This block carries the front end of a linear module's ball screw, supports the cover and takes the hit if the carriage overruns. Measure x rearward from the base's front end, y from the screw, z up from the base's milled floor, 111 mm wide and 7.5 to 9 thick.

- Bearing: floating 6000, 26 mm outside, at x -4 to 4, z 27.
- Two 20 mm bumpers with 3.2 mm centre holes: seats at x 6, y ±23.5, z 32. Estimated hit on the pair: 7.5 kN forward, 11.2 kN with the motor pushing.
- Cover: rests at z 60.5, with 4.5 mm holes at x 2, y ±25. Above z 52 it leaves 88 mm of width.
- Carriage, bumpers flat: reaches x 9.6. Its central boss, 43 mm wide, hangs down to z 6.5, the rest to z 24.

Stay between x -15 and x 16.6, where the guides begin. Dry indoor use; 1,000 a year.

The block must hold the screw at the right height and not tip when the carriage hits it. I mill it from 6061-T6, with sole and 26 H7 bearing seat in one set-up, so the 27 mm height needs no fitting. The seat runs straight through, so the bearing can float.

The upright is 16 mm thick and ends at the bumpers' seats. Two feet run on to x 16.5, each 31 mm wide for three M6 heads. The screws stand 11.5 mm behind the base's edge, so the worst hit pulls each with 11.2 x 32 / (6 x 11.5) = 5.2 kN, below about 8.3 kN of preload. At the root of the 12 mm thick feet this bends 31,200 x 5.5 / (62 x 12² / 6) = 115 MPa.

The feet stand 46 mm apart, joined by a 5.5 mm sill, so the boss passes with 1 mm below it. Two 4 mm pin holes in the sill fix the position. The upper corners slope in to clear the cover.

The model, in CadQuery:

```python
"""Front block. Origin: front face, on the screw's axis, which is x -10, z 27 in the brief.

Heights (_Z, and the second value of BUMPER_FRONT) are counted from the base's underside, 9 below its milled floor.
"""

from math import radians, tan
import cadquery as cq

PITCH = {3: 0.5, 4: 0.7, 5: 0.8, 6: 1}
CLEAR = {3: 3.4, 4: 4.5, 5: 5.5, 6: 6.6}
EDGE = 0.5
RUN_ON, DRILL_POINT = 3, 118  # pitches that a tap drill runs past its thread; its point
STROKE, OVERTRAVEL = 300, 9
SCREW_Z = 36
BASE_L = 434
SEAT_Z = 9
BUMPER_H = 11
BUMPER_FRONT = (23.5, 41)
BUMPER_THREAD = 7
BUMPER_SINK = 2
CARRIAGE_L = 90
CARRIAGE_X = BASE_L + BUMPER_SINK - BUMPER_H - OVERTRAVEL - CARRIAGE_L / 2
FRONT_L, FRONT_W, FRONT_TOP_W, FRONT_EAVE_Z, COVER_THREAD = 16, 108, 59, 35, 8
FRONT_X = CARRIAGE_X - CARRIAGE_L / 2 - STROKE - OVERTRAVEL - BUMPER_H - FRONT_L
FRONT_FOOT_L, FRONT_FOOT_Z, FRONT_FOOT_GAP, SILL_Z, SILL_R = 26.5, 21, 46, 14.5, 3  # the carriage's boss passes over the sill between the feet
FRONT_SCREW_X = 11.5
FRONT_SCREW_Y = 38.5
FRONT_SCREW_PITCH = 10.5
FOOT_PIN_Y = 14
FOOT_PIN_D = 4
FRONT_FOOT_HOLES = [(FRONT_SCREW_X, way * FRONT_SCREW_Y + k * FRONT_SCREW_PITCH) for way in (-1, 1) for k in (-1, 0, 1)]
FOOT_PINS = [(FRONT_SCREW_X, y) for y in (-FOOT_PIN_Y, FOOT_PIN_Y)]
FLOATING = (10, 26, 8)
COVER_SCREW_X = 2
COVER_SCREW_SPAN = 50
COVER_RIB_Z = 69.5


def rear_face(x=0, z=0):
    """Workplane that looks along +X, drawn in Y and height, on a piece whose origin is at height z."""
    return cq.Workplane("YZ", origin=(x, 0, -z))


def both_sides(*half):
    return [*half, *((-y, z) for y, z in reversed(half))]


def tap(places, size, depth):
    """Tapped holes down from the places, each with a tap drill that ends in the drill's point."""
    r = (size - PITCH[size]) / 2
    end = depth + RUN_ON * PITCH[size]
    hole = (
        cq.Workplane("XZ")
        .polyline([
            (0, 0),
            (size / 2, 0),
            (size / 2, -depth),
            (r, -depth),
            (r, -end),
            (0, -end - r / tan(radians(DRILL_POINT / 2))),
        ])
        .close()
        .revolve(360, (0, 0), (0, 1))
        .val()
    )
    return places.eachpoint(lambda loc: hole.moved(loc), useLocalCoordinates=True)


def front_outline():
    """The front block about the screw's axis."""
    return (
        rear_face(z=SCREW_Z)
        .polyline(both_sides((FRONT_W / 2, SEAT_Z), (FRONT_W / 2, FRONT_EAVE_Z), (FRONT_TOP_W / 2, COVER_RIB_Z)))
        .close()
    )


def front_feet():
    """What runs on from the front block to the rails' ends: a foot to each side of the carriage's boss, and the sill between them."""
    gap = (
        rear_face(z=SCREW_Z)
        .center(0, SILL_Z + FRONT_FOOT_Z / 2)
        .rect(FRONT_FOOT_GAP, FRONT_FOOT_Z)
        .extrude(FRONT_FOOT_L)
        .edges("|X")
        .fillet(SILL_R)
    )
    return (
        rear_face(z=SCREW_Z)
        .center(0, (SEAT_Z + FRONT_FOOT_Z) / 2)
        .rect(FRONT_W, FRONT_FOOT_Z - SEAT_Z)
        .extrude(FRONT_FOOT_L)
        .cut(gap)
    )


block = front_outline().extrude(FRONT_L).union(front_feet())

# housing seat 6000, H7; the outer ring floats
block = (
    block.cut(rear_face().circle(FLOATING[1] / 2).extrude(FRONT_L))
    .edges(cq.selectors.NearestToPointSelector((FRONT_L, 0, 0)))
    .chamfer(EDGE)
)

bumper_screws = rear_face(FRONT_L, SCREW_Z).pushPoints(both_sides(BUMPER_FRONT))
block = block.cut(tap(bumper_screws, 3, BUMPER_THREAD))

foot_top = cq.Workplane("XY", origin=(-FRONT_X, 0, FRONT_FOOT_Z - SCREW_Z))
block = block.cut(
    foot_top.pushPoints(FRONT_FOOT_HOLES).circle(CLEAR[6] / 2).extrude(SEAT_Z - FRONT_FOOT_Z)
).cut(
    foot_top.pushPoints(FOOT_PINS).circle(FOOT_PIN_D / 2).extrude(SEAT_Z - FRONT_FOOT_Z)
)

cover_screws = (
    cq.Workplane("XY", origin=(COVER_SCREW_X - FRONT_X, 0, COVER_RIB_Z - SCREW_Z))
    .pushPoints([(0, -COVER_SCREW_SPAN / 2), (0, COVER_SCREW_SPAN / 2)])
)
block = block.cut(tap(cover_screws, 4, COVER_THREAD))

result = block
```
